When a toggle clamp shuts, a button on its arm should touch a hardened stop plate just as the toggle locks. Castings vary, so the plate is packed out from the lug behind it. Design that packing; the gap is nominally 0.5 mm and is measured on each clamp.

Take the midpoint between the plate's two M6 screws as datum. The screws stand at ±10 mm. The plate is 35 mm wide from 3 mm below the datum to 1.5 above. It narrows to 27 mm at its lower edge, 7.8 below, and to 26 mm at its upper edge, 7.5 above. The lug's face behind it is flat and larger.

If the stop is set too tight, the button presses on with up to 4.6 kN. Weld dust and grease are about. One per clamp, 1,000 clamps a year.

The packing has to keep its thickness under repeated landings, so it is hardened spring steel strip, bought to gauge. A gap that differs from 0.5 mm is met by cutting the same outline from another gauge.

It copies the stop plate's outline, 35 × 15.3 mm, so the plate is backed right to its edges and cannot rock. Less the two holes, the area is about 420 mm², and 4.6 kN makes only 11 MPa.

The holes are 6.6 mm, clear of the M6 screws, so the shim locates nothing and never binds on a thread. Laser cutting suits thin hard strip and needs no tool. Deburring matters more than the outline, because a burr would add to the thickness.

CAD program (CadQuery, mm):

```python
"""Stop shim."""

import cadquery as cq

CLEARANCE = {2: 2.4, 2.5: 2.9, 3: 3.4, 5: 5.5, 6: 6.6, 8: 9}
PIVOT_Z = 10
NOSE_R = 44
NOSE_Z = PIVOT_Z + NOSE_R
STOP_SCREW_Y = 10
STOP_SCREW_Z = 62
SHIM_T = 0.5  # behind the stop plate, picked so that the button touches as the toggle locks
STOP_FLANK = [(13.5, NOSE_Z + 0.2), (17.5, 59), (17.5, 63.5), (13, 69.5)]  # y, z
STOP_PLATE = STOP_FLANK + [(-y, z) for y, z in reversed(STOP_FLANK)]

hole = CLEARANCE[6]
thickness = SHIM_T

plate = (
    cq.Workplane("YZ")
    .polyline([(y, z - STOP_SCREW_Z) for y, z in STOP_PLATE])
    .close()
    .pushPoints([(-STOP_SCREW_Y, 0), (STOP_SCREW_Y, 0)])
    .circle(hole / 2)
    .extrude(thickness)
)

result = plate
```
